Two of these carry a battery plate on a robot's tubular strut. Take the tube's axis as datum.

- Tube: 31.75 mm outside, 0.9 mm wall.
- The plate's underside lies 21 mm above the axis. It is 3 mm sheet with countersunk M3 holes 14.5 mm either side of the axis, for screws 8 mm long.
- A loose clamp half, 8 mm wide, closes from below. Its ears stop 0.5 mm below the axis, are 4.5 mm thick, and have 3.4 mm holes 23 mm either side for M3 × 10 screws from below.
- The loaded plate weighs about 0.2 kg. Landings jolt it at 1,800 m/s² in any direction, so each support takes about 180 N.
- The plate must come off without loosening the clamp.

Forty a year, used indoors.

The plate and the clamp need separate screws, so this is a solid block with two threads on top and two in its ears. It is milled from 6061 as an 8 mm wide profile, then drilled and tapped in a jig.

Over the tube's crown only 5.1 mm of metal is left (21 − 15.9), too little for a 6 mm thread. The plate's screws stand 14.5 mm to the sides, where the tube falls away. There an 8.5 mm drilling still leaves 2.3 mm to the bore. The block is 38 mm wide, so each thread has metal on both sides. The M3 × 8 screws engage 5 mm.

The ears are 4.5 mm thick and tapped right through. They stop 0.5 mm above the axis, which keeps a 1 mm gap so that the clamp grips the tube. Fillets of 1.7 mm join them to the block.

The part in FreeCAD (millimetres):

```python
"""Saddle."""

import FreeCAD as App
import Part
from FreeCAD import Vector

SIDES = (1, -1)
TUBE_D = 31.75
TUBE_R = TUBE_D / 2
M3 = 3
M3_CORE = 2.5
CLAMP_W, CLAMP_R, CLAMP_EAR, CLAMP_EAR_T, CLAMP_SCREW_Y = 8, 19, 26.5, 4.5, 23
SPLIT = 0.5  # half the gap across which a clamp's screws draw; they are tightened to 0.25 N m, and the gap stays open
CLAMP_FILLET = 1.7
SADDLE_W = 38
FOOT_SCREW_Y, FOOT_TAP, FOOT_DRILL = 14.5, 6, 8.5
foot = 21  # crosswise and fore-and-aft struts


def edges_along_x(shape, y, z):
    """The edges along the tube at both sides, y out and z up."""
    return [
        e for e in shape.Edges
        if e.BoundBox.XLength > CLAMP_W - 0.01
        and abs(abs(e.CenterOfMass.y) - y) < 0.01
        and abs(e.CenterOfMass.z - z) < 0.01
    ]


# A half clamp: a block out to its foot
block = Part.makeBox(CLAMP_W, SADDLE_W, foot - SPLIT, Vector(-CLAMP_W / 2, -SADDLE_W / 2, SPLIT))
ears = Part.makeBox(CLAMP_W, 2 * CLAMP_EAR, CLAMP_EAR_T, Vector(-CLAMP_W / 2, -CLAMP_EAR, SPLIT))
part = block.fuse(ears).removeSplitter()
part = part.makeFillet(1, edges_along_x(part, SADDLE_W / 2, foot))
part = part.makeFillet(CLAMP_FILLET, edges_along_x(part, SADDLE_W / 2, SPLIT + CLAMP_EAR_T))

cuts = [Part.makeCylinder(TUBE_R, CLAMP_W + 2, Vector(-CLAMP_W / 2 - 1, 0, 0), Vector(1, 0, 0))]
for side in SIDES:
    cuts.append(Part.makeCylinder(M3 / 2, CLAMP_R, Vector(0, side * CLAMP_SCREW_Y, 0)))
    cuts.append(Part.makeCylinder(M3 / 2, FOOT_TAP, Vector(0, side * FOOT_SCREW_Y, foot), Vector(0, 0, -1)))
    cuts.append(Part.makeCylinder(M3_CORE / 2, FOOT_DRILL, Vector(0, side * FOOT_SCREW_Y, foot), Vector(0, 0, -1)))
for tool in cuts:
    part = part.cut(tool)

result = part
Part.show(result)
```
